Four uprights carry the cabinet of a delivery robot, two at the sides and two at the rear; please make them one part. That is 8,000 a year.

Heights are from the lower shelf's top. All four end at 570. The roof rests on the rear ones only; at the side ones its legs are the brackets at 524 and 558. The shelf has a 5.5 mm hole on each upright's axis, and the roof has one over each rear upright. Into the top of each side one goes an M5 shoulder screw with 9.5 mm of thread, which guides the outer panel. A middle shelf is bolted across at 321.5 with M5, and compartment walls at 60, 160, 400 and 500, also M5, all in the same direction. At 18, 524 and 558 brackets with M4 screws must clamp to the side ones without a through bolt. Cables are tied along the rear ones.

Each carries 250 N down. Sideways, allow 80 N on the cabinet's top, shared by the four. Room is 25 mm across the bolts' faces and 30 the other way. Dry, indoors.

Brackets that clamp without a through bolt call for a slot, so I use standard 20 x 20 aluminium profile with 6 mm slots, sawn to 570 mm.

The core hole is tapped M5, 16 mm deep, at both ends: below for the shelf, above for the roof at the rear posts and for the panel's shoulder screw at the side ones. Five 5.5 mm cross holes, at 60, 160, 321.5, 400 and 500, serve the walls and the middle shelf. The rear posts do not need the wall holes, but drilling all alike keeps it one part.

Strength is ample. At a cross hole about 155 mm² remain, so 250 N gives under 2 MPa. Sideways, 20 N at the top of a free post with 7,600 mm⁴ bends it 2.4 mm and stresses the foot to 15 MPa. In the cabinet the middle shelf and roof tie the posts together, which should reduce that.

CAD program (CadQuery, mm):

```python
"""Post. z = 0 is the floor; the lower shelf's top, from which the brief measures, is at z = 258. The bolts run along y."""

import cadquery as cq

TAB_HOLE = 17
SHELF_T = 3
SHELVES = (258, 598)
POST = 20
POST_TOP = 828
POST_HOLES = (60, 160)
POST_THREAD = 16
CLEAR = {3: 3.4, 4: 4.5, 5: 5.5, 6: 6.6}
SHELF_TAB_ZS = [z - SHELF_T / 2 - TAB_HOLE for z in SHELVES]
POST_HOLE_ZS = [z + up for z in SHELVES for up in POST_HOLES] + SHELF_TAB_ZS[1:]


def post_outline():
    """20 x 20 profile, slot 6."""
    quarter = [(10, -10), (10, -3), (8.2, -3), (8.2, -5.5), (6.6, -5.5), (4, -2.9), (4, 2.9), (6.6, 5.5), (8.2, 5.5), (8.2, 3), (10, 3)]
    return [(c * x - s * y, s * x + c * y) for c, s in ((1, 0), (0, 1), (-1, 0), (0, -1)) for x, y in quarter]


cross_holes = (
    cq.Workplane("XZ")
    .pushPoints([(0, z) for z in POST_HOLE_ZS])
    .circle(CLEAR[5] / 2)
    .extrude(POST, both=True)
)

post = (
    cq.Workplane("XY", origin=(0, 0, SHELVES[0]))
    .polyline(post_outline())
    .close()
    .extrude(POST_TOP - SHELVES[0])
    .faces(">Z")
    .workplane(origin=(0, 0, POST_TOP))
    .hole(4.2)
    .faces("<Z")
    .workplane(origin=(0, 0, SHELVES[0]))
    .hole(5, POST_THREAD)
    .faces(">Z")
    .workplane(origin=(0, 0, POST_TOP))
    .hole(5, POST_THREAD)
    .cut(cross_holes)
)

result = post
```
